- Fixed axle on which one wheel of an underwater robot turns.
- Datum: floor of a blind bore in a plastic boss. The bore is 12 mm across and its mouth is at 29 mm; a 5.5 mm hole through the floor gives access from inside.
- The wheel runs on two plastic bushes of 12.04 mm bore, at 29.2 to 38.2 mm and at 57 to 66 mm. Wheel and bushes together are 36.8 mm long and need about 0.4 mm of end play.
- A 15 mm washer must keep the wheel on. A cap leaves room for it and its fastener out to 74 mm.
- Worst load: the wet robot set down on one wheel, 150 N at 51 mm.
- Runs wet with grit, without grease.
- 80,000 a year.

The axle stands still and the bushes turn on it, so it needs a smooth, rust-free surface more than strength. 316 bar, ground to 11.95 mm, leaves 0.09 mm of play in the bushes and slips into the boss.

Its length is 66.2 mm. The washer then clamps on the axle's end, not on the wheel: 66.2 - 29 - 36.8 leaves 0.4 mm of play.

At the boss's mouth the load bends it with 150 x 22 = 3,300 N mm, which gives 20 MPa in the solid section. Both ends are tapped M5, 12 mm deep in holes of 16, so one screw pulls the axle into the boss and another holds the washer. The holes stop well short of that section. Both ends are alike, so it can't be fitted the wrong way round.

The part in build123d (millimetres):

```python
"""Stub axle."""

import math
from build123d import *

DRAFT = 0.7  # degrees, for mouldings; not used on this axle
TYRE_X = 164  # inner edge of wheel and tyre
TUB_X = 135  # floor of the boss's bore, from the robot's middle; the axle's z = 0 lies there
AXLE_D = 12
GROUND = 0.05  # axles and shafts are ground so far under their bushes' size
CAP_FLOOR = 36


def slope(degrees=DRAFT):
    return math.tan(math.radians(degrees))


def post(at, d, start, end, draft=0, plane=Plane.XY):
    """A round boss or hole of diameter d at start, which narrows by draft toward end."""
    high = abs(end - start)
    base = Plane(plane.from_local_coords((at[0], at[1], start)), x_dir=plane.x_dir, z_dir=plane.z_dir * math.copysign(1, end - start))
    return Solid.make_cone(d / 2, d / 2 - high * slope(draft), high, base) if draft else Solid.make_cylinder(d / 2, high, base)


AXLE_L = TYRE_X + CAP_FLOOR + 1.2 - TUB_X
AXLE_THREAD = (5, 12, 16)  # M5, tapped and drilled depth
AXLE_CHAMFER = 0.5
AXLE_SINK = 5.6

d, tapped, drilled = AXLE_THREAD
with BuildPart() as axle:
    Cylinder((AXLE_D - GROUND) / 2, AXLE_L, align=(Align.CENTER, Align.CENTER, Align.MIN))
    chamfer(axle.edges().filter_by(GeomType.CIRCLE), AXLE_CHAMFER)
    for z, s in ((0, 1), (AXLE_L, -1)):
        add([post((0, 0), d, z, z + s * tapped), post((0, 0), d - 0.8, z, z + s * drilled), post((0, 0), AXLE_SINK, z, z + s, 45)], mode=Mode.SUBTRACT)

result = axle.part
```
